- Carries the emergency stop of an indoor delivery robot, in front of a steel switch panel. ISO 13850 asks for a yellow background.
- Datum: the panel's face and the stop's axis.
- Panel: 30 mm window on the axis; M4 threads 31.5 above and below it; 3.3 mm holes 23 above and below.
- Stop button: 16 mm threaded body with a lug 1.5 wide and 1.6 high on top; takes a wall up to 3.5. Collar and fixing ring are 20 across. The contact block behind measures 26.6 over its corners and is fitted from the rear.
- The mushroom is 30 across. Its underside stands 13 above the mounting face, 9 when latched.
- A cover's outer face lies 37 in front of the panel. Its sleeve slides over the holder; the bore is 41 at the front and 41.7 at the sleeve's end, 3.3 from the panel. The latched head must stay free to grip.
- A power button 18 across sits 32 to one side and 14.5 up.
- Load: a 250 N blow on the head, and a twist to reset.
- 2,000 a year.

A blow has to reach the steel without passing through screws. So this is a cup whose rim stands on the panel: 250 N on 356 mm² of wall is 0.7 MPa.

ABS moulded in yellow gives the required background without paint. The face stands 35.5 from the panel, so the latched head keeps 35.5 + 9 − 37 = 7.5 of finger room over the cover.

The face is 3 thick, within the button's 3.5. Taken as a simply supported disc clamped at half its diameter, it sees 0.75 × 250 / 3² = 21 MPa, about half of what ABS bears. The cup is 40 across at its face, and its 34 bore passes the contact block.

A 16.2 hole with a 1.7 keyway stops the button from turning at reset. Two 3 mm pegs place the cup on the panel, and two ears take the M4 screws, which only hold it there. The barrel drafts 0.6° toward its foot.

CAD program (CadQuery, mm):

```python
"""Stop holder. A cup whose rim bears on the button panel, so a blow on the mushroom does not load its screws.

Drawn in the robot's coordinates: the panel's face lies at y = 170.5 and looks to +y; the stop's axis lies at x = 0, z = 430.5.
"""

import math
import cadquery as cq

WALL = 3
DRAFT = 0.6
CORNER_R, ROOT_R = 1.5, 1  # rounds: inside the cup, behind its face; on the face's outer edge and the ears
CLEAR = {3: 3.4, 4: 4.5, 5: 5.5, 6: 6.6, 8: 9, 10: 10.5}  # ISO 273 clearance holes
SMILE_TOP = 458
SMILE_BOTTOM = 403
SERVICE_Y = 170.5  # face of the panel with the stop's holder, power button, main breaker and wheel release, behind the service cover
STOP_Y, STOP_Z = 206, (SMILE_TOP + SMILE_BOTTOM) / 2  # the middle of the holder's face
HOLDER_D, HOLDER_EAR_W, HOLDER_SCREW_PITCH, HOLDER_LEAD = 40, 16, 63, 0.5
HOLDER_PEG = (3, 2.5)
HOLDER_PEG_PITCH = 46
STOP_HOLE_PLAY = 0.2
ESTOP_D = 16  # threaded body in the hole
ESTOP_LUG = (1.5, 1.6)  # width and height of the lug that keeps the body from turning


def tan(degrees):
    return math.tan(math.radians(degrees))


def holder_body(grow, y0, y1):
    """The drafted barrel of the stop's holder."""
    r0, r1 = (HOLDER_D / 2 + grow + (STOP_Y - y) * tan(DRAFT) for y in (y0, y1))
    return cq.Workplane(obj=cq.Solid.makeCone(r1, r0, y1 - y0, cq.Vector(0, y1, STOP_Z), cq.Vector(0, -1, 0)))


holder = holder_body(0, SERVICE_Y, STOP_Y).edges(">Y").fillet(ROOT_R)

ears = (
    cq.Workplane("ZX", origin=(0, SERVICE_Y, STOP_Z))
    .slot2D(HOLDER_SCREW_PITCH + HOLDER_EAR_W, HOLDER_EAR_W)
    .extrude(WALL, taper=2)
)
holder = holder.union(ears)
# the roots of the ears, where their tops meet the barrel
holder = (
    holder.edges("%CIRCLE")
    .filter(lambda e: abs(e.Center().y - SERVICE_Y - WALL) < 0.01 and e.radius() > HOLDER_D / 2)
    .fillet(ROOT_R)
)

holder = holder.cut(holder_body(-WALL, SERVICE_Y, STOP_Y - WALL))
holder = holder.faces("|Y").faces(">Y[-2]").edges().fillet(CORNER_R)

# IEC 60947-5-1 16 mm hole with its keyway
hole_r = (ESTOP_D + STOP_HOLE_PLAY) / 2
key_x = (ESTOP_LUG[0] + STOP_HOLE_PLAY) / 2
key_top = ESTOP_D / 2 + ESTOP_LUG[1] + STOP_HOLE_PLAY
key_root = math.sqrt(hole_r**2 - key_x**2)
stop_hole = (
    cq.Workplane("XZ", origin=(0, STOP_Y, STOP_Z))
    .moveTo(key_x, key_root)
    .lineTo(key_x, key_top)
    .lineTo(-key_x, key_top)
    .lineTo(-key_x, key_root)
    .threePointArc((0, -hole_r), (key_x, key_root))
    .close()
    .extrude(WALL)
)
holder = holder.cut(stop_hole)
holder = holder.newObject(holder.faces(">Y").val().innerWires()).edges().chamfer(HOLDER_LEAD)

# drafted peg with a lead-in at its tip
peg_r, peg_h = HOLDER_PEG[0] / 2, HOLDER_PEG[1]
peg = (
    cq.Workplane("XY", origin=(0, SERVICE_Y, STOP_Z))
    .polyline(
        [
            (0, 0),
            (peg_r, 0),
            (peg_r - (peg_h - HOLDER_LEAD) * tan(DRAFT), HOLDER_LEAD - peg_h),
            (peg_r - peg_h * tan(DRAFT) - HOLDER_LEAD, -peg_h),
            (0, -peg_h),
        ]
    )
    .close()
    .revolve(360, (0, 0, 0), (0, 1, 0))
)
for s in (-1, 1):
    holder = holder.union(peg.translate((0, 0, s * HOLDER_PEG_PITCH / 2)))

screw_holes = (
    cq.Workplane("ZX", origin=(0, SERVICE_Y, STOP_Z))
    .rarray(HOLDER_SCREW_PITCH, 1, 2, 1)
    .circle(CLEAR[4] / 2)
    .extrude(WALL)
)
holder = holder.cut(screw_holes)

result = holder
```
